The rear body section of a servo motor closes the stator and holds the brake. Datum: its front joint face, z backwards, y up.

- Core: 70 mm across, enters to z 12. Potting, 68.6 across, follows to 22.8.
- Brake unit: 66.5 across, from 28 to 56.6. Its 49.98 pilot reaches 3 forward; a 40 hub runs on from it to z 13 and carries the rear bearing, so the pilot must run true to the core. Three M3 screws on a 56 circle at 30, 150 and 270 degrees, put in from the front.
- Brake dust must stay out of the stator.
- End plate at 57: spigot 69.46 x 2, four M3 screws at (21.6, 33.4) and quarter turns.
- Four M4 bolts at (-20.5, 32.5) and quarter turns, heads seated at 33.
- Cable hood on the flat top at y 38, 30 wide, to z 19; M2.5 screws at x ±11, z 11, entering 3.7, with sealant under their heads. The stator's four leads below it are already fixed, one to an earth lug at (20.5, 32.5); the brake's two come forward through its body and leave by the same way.
- Loads: 3 Nm from the brake, 77 N at the bearing. IP55; 10,000 a year.

Two rooms back to back, with a wall between them, suit a die casting with a core from each end. A380 is used, and a 3 mm bulkhead keeps the dust behind it.

Alignment decides the turning. The 70.04 mm core seat and the 50 mm bulkhead bore are cut in one set-up from the front, so the bearing follows the core. The seat runs on to 23.4 mm, past the potting. The brake room is 67 mm across at its floor, at least 0.25 mm clear of the brake all round.

The stator's leads are fixed before this part goes on, so their slot is open at the front edge and slides over them. It is 17.5 mm long and narrows from 13.4 to 12.2 mm. A 6.5 mm deep pocket clears the earth lug and its lead.

The corner lobes are cored from both ends to avoid thick metal. What stays between at the tie bolts, 8 mm long, carries their heads. The pad under the hood is milled level, because the cast sides have 0.6 degree of draft. The hood's screw holes break through into the core seat: at 3.7 mm the screws stay clear of the core, but past 4.3 mm they would press on it. Their sealant keeps the water out.

CAD program (build123d, mm):

```python
"""Rear housing. The part's z = 0 is its front joint face. The constants HOUSING_Z, PLATE_Z, TIE_BOLT_Z, BULKHEAD_Z and HOOD_Z, and the z in HOOD_SCREW,
count from the motor's flange face, 62 mm further forward."""

import functools
import math
from build123d import *

SIDE = 76
RECESS = 12                  # corner recesses, for the key on the mounting screws
RECESS_EDGE_R = 4
RECESS_ROOT_R = 5
DRAFT = 0.6                  # on the outside of the die castings
CORE_DRAFT = 1.4             # inside them
STOCK = 0.5                  # on their turned faces
LEAD_IN = 0.5
HOUSING_Z = 62
PLATE_Z = 119
TIE_BOLT = (-20.5, 32.5)     # four M4, turned about the axis
TIE_BOLT_Z = 95
TIE_HEAD_D = 7.4
PLATE_SCREW = (21.6, 33.4)   # four M3
PLATE_BOSS_D = 6
LOBE_POCKET = (13.5, 22.6, 34)  # cores the eight lobes from inside: from, to, height
CLEAR = {2.5: 2.9, 3: 3.4, 4: 4.5}
TAP_DRILL = {2.5: 2.05, 3: 2.5, 4: 3.3, 5: 4.2}
EARTH_POCKET = (2, 24, 29, 36.5, 6.5)  # in the housing, over lug and lead: x, y, depth
STATOR_ROOM_D = 69
SPIGOT_PLAY = 0.04
CORE_D = 70
BULKHEAD_Z = 87
BULKHEAD_T = 3
BULKHEAD_BORE = 50           # centres the brake body; bored in one cut with the core's seat
CORE_SEAT_L = 23.4           # runs on past the potting
BRAKE_ROOM_D = 67
PLATE_SPIGOT = (69.5, 2)
LEAD_SLOT = (12.6, 17.5)     # width, length
BRAKE_CIRCLE = 56
BRAKE_MOUNTS = (30, 150, 270)
HOOD_Z = 56
HOOD = (30, 25, 12.5)        # width, length, height
HOOD_SCREW = (11, 73)        # x and z
BEAD = (1.8, 1.9)            # of sealant: width, height
CUT = Mode.SUBTRACT
LOW = (Align.CENTER, Align.CENTER, Align.MIN)
HIGH = (Align.CENTER, Align.CENTER, Align.MAX)


def polar(radius, angle):
    return radius * math.cos(math.radians(angle)), radius * math.sin(math.radians(angle))


def around(radius, angles, z=0):
    return [(*polar(radius, angle), z) for angle in angles]


def corners(point, z=0):
    """A point and its three copies, a quarter turn apart."""
    x, y = point
    return [(x, y, z), (-y, x, z), (-x, -y, z), (y, -x, z)]


def lean(height, angle):
    return height * math.tan(math.radians(angle))


def level(z):
    return Plane.XY.offset(z)


def half_section(*points):
    """Points (radius, z), to be revolved about z."""
    with BuildSketch(Plane.XZ) as section:
        Polygon(*points, align=None)
    return section.sketch


def body_outline(z):
    """The square with its four corner recesses."""
    with BuildSketch(level(z)) as outline:
        Rectangle(SIDE, SIDE)
        with GridLocations(SIDE, SIDE, 2, 2):
            Rectangle(2 * RECESS, 2 * RECESS, mode=CUT)
        roots, edges = outline.vertices().group_by(lambda v: round(math.hypot(v.X, v.Y)))
        fillet(roots, RECESS_ROOT_R)
        fillet(outline.vertices().group_by(lambda v: round(math.hypot(v.X, v.Y)))[-1], RECESS_EDGE_R)
    return outline.sketch


def lobe_pocket(side, mouth, floor):
    """Cores one lobe, from z = mouth to z = floor: side -1 is a tie bolt's lobe, +1 its neighbour."""
    start, end, top = LOBE_POCKET
    way, depth = CLEAR[4] / 2 + 0.1, abs(floor - mouth)
    splay = lean(depth, CORE_DRAFT)
    with BuildPart() as pocket:
        for z, less in ((mouth, 0), (floor, splay)):
            with BuildSketch(level(z)):
                with Locations((side * (start + end) / 2, top - 5)):
                    RectangleRounded(end - start - 2 * less, 10 - 2 * less, 2.4 - less)
        loft()
        if side < 0:
            with Locations(Location((*TIE_BOLT, floor), (0 if mouth > floor else 180, 0, 0))):
                Cone(way, way + splay, depth, align=LOW)
    return pocket.part


def tapped_hole(size, tapped, drilled):
    """A blind thread that runs down from z = 0, with its tap drill's point."""
    core = TAP_DRILL[size] / 2
    with BuildPart() as hole:
        revolve(half_section((0, 0), (size / 2, 0), (size / 2, -tapped), (core, -tapped), (core, -drilled), (0, -drilled - lean(core, 31))), Axis.Z)
    return hole.part


def finished(builder):
    """The one solid of a part."""
    (solid,) = builder.part.solids()
    return solid


CORE_SEAT_R = (CORE_D + SPIGOT_PLAY) / 2
HOUSING_L = PLATE_Z - HOUSING_Z
WEB_FRONT = BULKHEAD_Z - HOUSING_Z
WEB_BACK = WEB_FRONT + BULKHEAD_T
HOOD_PAD = (HOOD[0] + 2 * BEAD[0], HOOD_Z + HOOD[1] + BEAD[0] - HOUSING_Z)


def lead_slot():
    """Under the hood; it is open to the front, so that the housing slides over the leads."""
    half, length = LEAD_SLOT[0] / 2, LEAD_SLOT[1]
    with BuildSketch(Plane.XZ.offset(-SIDE / 2)) as slot:
        Polygon((-half - 0.4, -STOCK), (half + 0.4, -STOCK), (half - 0.2, length), (0.2 - half, length), align=None)
        fillet(slot.vertices().group_by(Axis.Y)[-1], 1)
    return slot.sketch


@functools.cache
def cast_rear_housing():
    """As it leaves the die, which parts at the front face."""
    front, back, floor = -STOCK, HOUSING_L + STOCK, WEB_BACK + STOCK
    with BuildPart() as casting:
        extrude(body_outline(front), amount=back - front, taper=DRAFT)
        # pad under the hood, milled level later
        with BuildSketch(level(front)):
            with Locations((0, SIDE / 2 - 0.5)):
                Rectangle(HOOD_PAD[0], 2.2)
        extrude(amount=HOOD_PAD[1] - front, taper=DRAFT)
        # stator room and brake room, with the bulkhead between them
        room, hole = STATOR_ROOM_D / 2, BULKHEAD_BORE / 2 - STOCK
        revolve(half_section((0, front), (room, front), (room - 0.7, WEB_FRONT - 1), (room - 1.7, WEB_FRONT), (0, WEB_FRONT)), Axis.Z, mode=CUT)
        room = BRAKE_ROOM_D / 2
        revolve(half_section((0, back), (room + 0.7, back), (room, floor), (hole, floor), (hole - 0.2, WEB_FRONT), (0, WEB_FRONT)), Axis.Z, mode=CUT)
        # the lobes are cored from both ends; the tie bolts' heads bear on what is left between
        with PolarLocations(0, 4):
            for side, depth in ((-1, TIE_BOLT_Z - HOUSING_Z + STOCK), (1, floor)):
                add(lobe_pocket(side, front, WEB_FRONT), mode=CUT)
                add(lobe_pocket(side, back, depth), mode=CUT)
        with Locations(corners(PLATE_SCREW, floor)):
            Cone(PLATE_BOSS_D / 2 + 0.6, PLATE_BOSS_D / 2, back - floor, align=LOW)
        with Locations(corners(TIE_BOLT, WEB_FRONT)):
            Cone(CLEAR[4] / 2 - 0.6, CLEAR[4] / 2 - 0.3, TIE_BOLT_Z - BULKHEAD_Z + STOCK, align=LOW, mode=CUT)
        # room for the earth lug, and its lead's way to the slot
        x0, x1, y0, y1, depth = EARTH_POCKET
        with BuildSketch(level(front)):
            with Locations((x0, y0)):
                RectangleRounded(x1 - x0, y1 - y0, 3.2, align=Align.MIN)
        extrude(amount=depth - front, taper=CORE_DRAFT, mode=CUT)
        extrude(lead_slot(), amount=6, both=True, mode=CUT)
        with BuildSketch(Plane.YZ):
            Polygon((SIDE / 2 - 1.4, LEAD_SLOT[1] - 2), (SIDE / 2 - 1.4, LEAD_SLOT[1]), (SIDE / 2 - 4.4, LEAD_SLOT[1] + 6.5), (SIDE / 2 - 5.4, LEAD_SLOT[1] + 6.5), (SIDE / 2 - 5.4, LEAD_SLOT[1] - 2), align=None)
        extrude(amount=LEAD_SLOT[0] / 2 - 1.2, both=True, mode=CUT)
    return finished(casting)


HOUSING_CORE_SEAT = [(CORE_SEAT_R + 0.3, 0), (CORE_SEAT_R, 0.6), (CORE_SEAT_R, CORE_SEAT_L), (CORE_SEAT_R - WEB_FRONT + CORE_SEAT_L, WEB_FRONT),
                     (BULKHEAD_BORE / 2, WEB_FRONT), (BULKHEAD_BORE / 2, WEB_BACK + 1)]
HOUSING_MOUTH = [(PLATE_SPIGOT[0] / 2 + 0.3, HOUSING_L), (PLATE_SPIGOT[0] / 2, HOUSING_L - 0.3), (PLATE_SPIGOT[0] / 2, HOUSING_L - PLATE_SPIGOT[1] - 0.5),
                 (BRAKE_ROOM_D / 2, HOUSING_L - PLATE_SPIGOT[1] - 1.5)]
HOUSING_BRAKE_SEAT = [(BRAKE_ROOM_D / 2, WEB_BACK), (BULKHEAD_BORE / 2 + LEAD_IN, WEB_BACK), (BULKHEAD_BORE / 2 - LEAD_IN, WEB_BACK - 2 * LEAD_IN)]
PLATE_THREAD = (7.5, 9.5)

with BuildPart() as housing:
    add(cast_rear_housing())
    out, back = SIDE, HOUSING_L + 1
    revolve(half_section((0, -1), (out, -1), (out, 0), *HOUSING_CORE_SEAT, (0, HOUSING_CORE_SEAT[-1][1])), Axis.Z, mode=CUT)
    revolve(half_section((0, back), (out, back), (out, HOUSING_L), *HOUSING_MOUTH, *HOUSING_BRAKE_SEAT, (0, HOUSING_BRAKE_SEAT[-1][1])), Axis.Z, mode=CUT)
    with Locations((0, SIDE / 2, 0)):
        Box(SIDE, 2, HOUSING_L, align=(Align.CENTER, Align.MIN, Align.MIN), mode=CUT)
    with Locations(corners(TIE_BOLT, HOUSING_L)):
        CounterBoreHole(CLEAR[4] / 2, TIE_HEAD_D / 2, PLATE_Z - TIE_BOLT_Z)
    with Locations(corners(PLATE_SCREW, HOUSING_L)):
        add(tapped_hole(3, *PLATE_THREAD), mode=CUT)
    with Locations(around(BRAKE_CIRCLE / 2, BRAKE_MOUNTS, WEB_BACK)):
        Cylinder(CLEAR[3] / 2, BULKHEAD_T, align=HIGH, mode=CUT)
    for x in (-HOOD_SCREW[0], HOOD_SCREW[0]):
        with Locations(Location((x, SIDE / 2, HOOD_SCREW[1] - HOUSING_Z), (-90, 0, 0))):
            Cylinder(2.5 / 2, 7, align=HIGH, mode=CUT)

result = finished(housing)
```
